The front half of a toy robot's head carries the face, the eye display and the aerial. Datum: head centre, face toward −y, z up, mm.

- Rear half: meets at y = 0; four 2.6 × 8 screws at (x, z) ±31, 38 and ±20, −26, entering at y −8.
- Face rim: oval 100 × 68, back at y −29; four 1.8 studs at ±34.6, ±23.3, with room behind for their heads.
- Light mask: on the same plane; 2.6 screws from behind at ±12, ±24.5.
- Display board: back at y −36.4; 2.2 screws at ±10, 10.1 and ±17, −17.1; plug at 0, −14.5.
- Ear caps: 40.6 across on the x axis; 14 × 1.6 lugs facing forward at x ±50.6, to radius 23.2.
- Body collar: 28.4 bore, z −47.3 to −45.1, with a 3 mm key below it; leads pass through.
- Neck ring: cup of 28.2 bore, pushed on from below until its rim is at z −50.7; ties both halves and presses them up through foam at z −53.1.
- Film aerial: 25 × 9, well away from the display.
- Push: 110 N on crown, face or ear cap. Make 50,000 yearly.

The face parts all stack along y, so the shell is drawn that way too: injection moulded ABS, 2.2 mm thick, with 0.6° of draft. An oval recess with 0.2 mm of clearance sinks to a flat floor at y −29. That one floor seats the rim and the mask and takes a push on the face. Holes of 2.2 mm pass the studs, and a 22 × 14 mm window passes the display's plug.

Four bosses rise from the floor to the display board. Their uneven spacing lets the board fit one way up only.

At the neck a 28 mm stub passes the collar, and a 37 mm flange below it overlaps the collar by 4.3 mm a side. A 3.3 mm notch takes the key. Below the flange the stub runs on for 3 mm, into the neck ring. The ears' lugs slide into pockets between ribs in front of the ear holes, so the rear half traps them without screws. A gusseted rib behind each lug takes a push on the ear. A blade 28 mm wide near the crown holds the aerial away from the display.

CAD program (CadQuery, mm):

```python
"""Head front."""

import math
import cadquery as cq

WALL = 2.2
DRAFT = 0.6
SLOPE = math.tan(math.radians(DRAFT))
REVEAL = 0.15  # each shell stops this short of the seam's plane
LAND, LIP_PLAY, LIP_H = 1.0, 0.15, 1.8  # lip joint along the seam
RIB = 1.2
PLAY = 0.2  # a side, between mouldings that must go together
BIG_PILOT, BIG_HOLE, BIG_BOSS = 2.1, 2.9, 5.4
SMALL_PILOT = 1.8
SMALL_BOSS = 4.6
CORE_REACH = 10  # diameters
MEET = 8  # the rear shells' screw wells reach this far into the front shells
HEAD_Z = 144
HEAD_X, HEAD_Y, HEAD_UP, HEAD_DOWN = 61.5, 56, 56, 49
CHIN_FULL, CHEEK = 1.9, 0.9  # the lower half is leaner than an ellipse under the face, and fuller toward the ears
CHIN = -45
EAR_FLAT, EAR_FLAT_IN, EAR_HOLE = 56.5, 52.5, 41
EAR_FOOT = 50.6
EAR_LUG_W = 14
FACE_X, FACE_Z, FACE_FLOOR = 50, 34, -29
BEZEL_W = 2.2
STUD_D = 1.8
STUDS = [(x * (FACE_X - BEZEL_W / 2) / math.sqrt(2), z * (FACE_Z - BEZEL_W / 2) / math.sqrt(2)) for x in (-1, 1) for z in (-1, 1)]
HEAD_SCREWS = [(-31, 38), (31, 38), (-20, -26), (20, -26)]
STUB_D, STUB_WALL, STUB_FLANGE_D, STUB_FLANGE_T, NECK_KEY = 28, 2.8, 37, 2.8, 3
STUB_TAIL = 3
BLADE_W = 28
BLADE_Z = 33
EYE_Z = -3.5
LED_Y = -38
BAFFLE_SCREWS = [(x, z) for x in (-12, 12) for z in (-24.5, 24.5)]
LED_SCREWS = [(-10, EYE_Z + 13.6), (10, EYE_Z + 13.6), (-17, EYE_Z - 13.6), (17, EYE_Z - 13.6)]  # they fit one way up only
FACE_WINDOW, FACE_WINDOW_Z = (22, 14, 6), -13.5  # for the LED board's plug
NECK_TOP = HEAD_Z + CHIN - 0.1
PCB = 1.6
STUB_END = NECK_TOP - WALL - STUB_FLANGE_T - STUB_TAIL


def across(y, z=0):
    """The workplane (x, z) at y; it extrudes toward -y."""
    return cq.Workplane("XZ", origin=(0, y, z))


def cone(x, z, d0, y0, d1, y1):
    plane = cq.Plane((x, y0, z), (0, 0, 1), (0, y1 - y0, 0))
    return cq.Workplane(obj=cq.Solid.makeCone(d0 / 2, d1 / 2, abs(y1 - y0)).moved(plane.location))


def post(x, z, d, tip, root):
    """A round boss or core along y, d across at its tip, with draft toward its root."""
    return cone(x, z, d, tip, d + 2 * SLOPE * abs(root - tip), root)


def block(x0, x1, z0, z1, tip, root):
    """A rib or core along y, of these sizes at its tip, with draft toward its root."""
    more = SLOPE * abs(root - tip)
    x0, x1 = min(x0, x1), max(x0, x1)
    side = (
        cq.Workplane("YZ", origin=(x0 - 5, 0, 0))
        .polyline([(tip, z0), (root, z0 - more), (root, z1 + more), (tip, z1)])
        .close()
        .extrude(x1 - x0 + 10)
    )
    top = (
        cq.Workplane("XY", origin=(0, 0, z0 - 5))
        .polyline([(x0, tip), (x0 - more, root), (x1 + more, root), (x1, tip)])
        .close()
        .extrude(z1 - z0 + 10)
    )
    return side.intersect(top)


def within(half_width, z0, z1):
    """The flats that bound a half shell: of these sizes at the seam, closing in with draft."""
    less = SLOPE * 70
    return block(less - half_width, half_width - less, z0 + less, z1 - less, -70 - REVEAL, -REVEAL)


def pilot(x, z, d, mouth, floor):
    """A tapping screw's pilot hole with its lead-in; it has draft, and is d across halfway along the screw's grip."""
    core = cone(x, z, d + 2 * SLOPE * d, mouth, d + 2 * SLOPE * (d - abs(floor - mouth)), floor)
    return core.union(cone(x, z, d + 0.6, mouth, d - 0.2, mouth + math.copysign(0.4, floor - mouth)))


def boss(x, z, d, hole, tip, root=-60):
    """A screw boss, cored down to the wall that it stands on, or as far as its core pin may reach."""
    return post(x, z, d, tip, root).cut(pilot(x, z, hole, tip, tip - CORE_REACH * hole))


def oval(x, z, y0, y1, grow):
    """An elliptic prism of these half axes at y0; grow is its draft toward y1: 1 wider, -1 narrower, 0 none."""
    more = grow * SLOPE * abs(y1 - y0)
    return across(y0).ellipse(x, z).workplane(offset=y0 - y1).ellipse(x + more, z + more).loft(ruled=True)


def tongue(shell, inner):
    """The front shell's lip: that part of its rim which lies within the form inner."""
    inside = inner.faces(">Y").val()
    return [
        cq.Workplane(obj=cq.Solid.extrudeLinear(strip, cq.Vector(0, LIP_H, 0)))
        for rim in shell.faces(">Y").vals()
        for strip in rim.intersect(inside).Faces()
    ]


def egg(r, up, down, degrees, full=2):
    """A point of an egg's outline, so many degrees above its widest place; full is 2 for an elliptic lower half."""
    c, s = math.cos(math.radians(degrees)), math.sin(math.radians(degrees))
    if s >= 0:
        return r * c, up * s
    swell = (abs(c) ** full + abs(s) ** full) ** (-1 / full)
    return r * c * swell, down * s * swell


def skull(depth):
    """The head's egg, from ear to ear."""
    sections = []
    for station in range(-78, 79, 12):
        size = math.cos(math.radians(station))
        x = (HEAD_X - depth) * math.sin(math.radians(station))
        radii = size * (HEAD_Y - depth), size * (HEAD_UP - depth), size ** CHEEK * (HEAD_DOWN - depth)
        points = [cq.Vector(x, *egg(*radii, a, CHIN_FULL)) for a in range(0, 360, 15)]
        sections.append(cq.Wire.assembleEdges([cq.Edge.makeSpline(points, periodic=True)]))
    return cq.Workplane(obj=cq.Solid.makeLoft(sections))


def head_form(depth):
    """Half the head with its ear flats and neck stub, and in front the recess for the face."""
    ear = EAR_FLAT - (EAR_FLAT - EAR_FLAT_IN) * depth / WALL
    stub_end = STUB_END - HEAD_Z
    flange_top = stub_end + STUB_TAIL + STUB_FLANGE_T
    form = skull(depth).intersect(within(ear, CHIN + depth, 70))
    stub = (
        cq.Workplane("XY", origin=(0, 0, stub_end))
        .circle(STUB_D / 2 - STUB_WALL * depth / WALL)
        .extrude(16)
        .intersect(within(30, stub_end, 0))
    )
    form = form.union(stub)
    if not depth:
        flange = (
            cq.Workplane("XY", origin=(0, 0, flange_top - STUB_FLANGE_T))
            .circle(STUB_FLANGE_D / 2)
            .extrude(STUB_FLANGE_T)
            .intersect(within(30, flange_top - STUB_FLANGE_T, flange_top))
        )
        form = form.union(flange)
    return form.cut(oval(FACE_X + PLAY + depth, FACE_Z + PLAY + depth, FACE_FLOOR + depth, -60, 1))


def head_shell():
    """The wall, the ear holes, the notch that keys the neck, and the lip joint."""
    flange_top, notch = NECK_TOP - WALL - HEAD_Z, NECK_KEY / 2 + LIP_PLAY
    shell = head_form(0).cut(head_form(WALL))
    for x in (EAR_FLAT_IN - 1, -EAR_FLAT - 1):
        shell = shell.cut(
            cq.Workplane("YZ", origin=(x, 0, 0)).circle(EAR_HOLE / 2).extrude(EAR_FLAT - EAR_FLAT_IN + 2)
        )
    shell = shell.cut(block(-notch, notch, flange_top - 4, flange_top, -STUB_D / 2 - 1, -20))
    for lip in tongue(shell, head_form(LAND + LIP_PLAY)):
        shell = shell.union(lip)
    return shell


def ear_pockets():
    """A gusseted rib behind each ear's lug, and one on each side of it."""
    back, half = EAR_FOOT - 0.25, EAR_LUG_W / 2 + 0.25
    ribs = []
    for side in (-1, 1):
        ribs.append(block(side * (back - RIB), side * back, -half - RIB - 0.5, half + RIB + 0.5, -17, -35))
        ribs.append(block(side * (back - 6), side * (back - 0.5), -RIB / 2, RIB / 2, -18, -45))
        ribs += [block(side * (back - 0.5), side * EAR_FLAT, z, z + RIB, -19.6, -35) for z in (half, -half - RIB)]
    return ribs


shell = head_shell()

# Bosses and ribs, cut off where they run into the wall
bosses = [boss(x, z, BIG_BOSS, BIG_PILOT, -MEET) for x, z in HEAD_SCREWS]
form = head_form(LAND)
for feature in bosses + ear_pockets():
    shell = shell.union(feature.intersect(form))

shell = shell.union(
    block(-BLADE_W / 2, BLADE_W / 2, BLADE_Z, BLADE_Z + RIB, -REVEAL - 0.3, FACE_FLOOR + WALL - 0.5)
)
for x, z in LED_SCREWS:
    shell = shell.union(post(x, z, SMALL_BOSS + 0.2, LED_Y + PCB, FACE_FLOOR + 0.5))
for x, z in LED_SCREWS:
    shell = shell.cut(pilot(x, z, SMALL_PILOT, LED_Y + PCB, FACE_FLOOR - 0.2))

width, height, corner = FACE_WINDOW
window = across(FACE_FLOOR + WALL, FACE_WINDOW_Z).rect(width, height).extrude(WALL).edges("|Y").fillet(corner)
studs = across(FACE_FLOOR + WALL).pushPoints(STUDS).circle(STUD_D / 2 + PLAY).extrude(WALL)
screws = across(FACE_FLOOR + WALL).pushPoints(BAFFLE_SCREWS).circle(BIG_HOLE / 2).extrude(WALL)
shell = shell.cut(window).cut(studs).cut(screws)

result = cq.Workplane(obj=shell.solids().val())
```
